- Seals the service hatch in the rear wall of an outdoor battery box against rain and dust.
- Datum: centre of the hatch opening, x across, z up.
- Wall: flat, with an opening 300 x 200 mm, corner radius 10.
- Hatch plate: flat steel, 340 x 240 mm, 1.2 mm thick, corner radius 10.
- Eight M5 studs at x = ±160 with z = -110, 0 and 110, and at x = 0 with z = ±110.
- A spacer on each stud, 10 mm across and 2 mm long, sets the gap between wall and plate. The spacers must not drop off when the hatch is taken down.
- Opened for battery changes, by hand, in the field.
- 400 a year.

The gap is fixed at 2 mm, so the seal has to be a soft sheet that starts thicker. Closed-cell sponge of 3 mm is squeezed by a third. That presses it onto both faces. A soft grade then pushes back with about 0.035 MPa, or 0.7 N on each millimetre of the 20 mm ring. Midway between studs 160 mm apart this bows the 1.2 mm plate by about half a millimetre, so the sponge there keeps only about half of its squeeze, a sixth of its thickness. That is too little: closed-cell sponge needs about a quarter to keep out rain driven by wind. So the hatch plate must be 2 mm thick, on studs 15 mm long so that their lock nuts still grip fully. Such a plate is 4.6 times as stiff and bows by about 0.2 mm, which leaves 0.8 mm of squeeze, just over a quarter of the 3 mm. The ring itself stays as drawn. A firmer sponge would leave less, so the grade must be a soft one.

The ring fills the whole 20 mm lap between opening and plate edge. The studs run down its middle, which leaves 5.2 mm of sponge on each side of a hole, so water has no short way past a stud.

The holes are 9.6 mm for the 10 mm spacers. The sponge grips them and is glued to the hatch, so hatch, gasket and spacers come away as one piece. The ring is cut flat from sheet, in one piece, so there is no joint to leak.

The part in build123d (millimetres):

```python
"""Hatch gasket, drawn flat: x across, y up from the ground under the box, thickness along z. The centre of the hatch opening is at y = 145."""

from build123d import *

HATCH_W, HATCH_H, HATCH_Z, HATCH_LAP, GASKET_T, HATCH_SPACER = 300, 200, 145, 20, 3, (5.3, 10, 2)
HATCH_STUDS = [(s * (HATCH_W + HATCH_LAP) / 2, HATCH_Z + u * (HATCH_H + HATCH_LAP) / 2) for s in (-1, 0, 1) for u in (-1, 0, 1) if s or u]


def pin(d, start, way, length):
    """A round bar, or the room of a hole."""
    return Solid.make_cylinder(d / 2, length, Plane(origin=tuple(start), z_dir=way))


def bore(plane, spots, d, depth=10):
    """Holes of d through a sheet that lies in plane."""
    add([pin(d, plane.from_local_coords((*spot, -depth / 2)), plane.z_dir, depth) for spot in spots], mode=Mode.SUBTRACT)


# Closed-cell sponge, drawn as cut; the hatch squeezes it by a third, down to the spacers that its holes grip
with BuildPart() as p:
    with BuildSketch(), Locations((0, HATCH_Z)):
        RectangleRounded(HATCH_W + 2 * HATCH_LAP, HATCH_H + 2 * HATCH_LAP, 10)
        RectangleRounded(HATCH_W, HATCH_H, 10, mode=Mode.SUBTRACT)
    extrude(amount=GASKET_T)
    bore(Plane.XY, HATCH_STUDS, HATCH_SPACER[1] - 0.4)

result = p.part
```
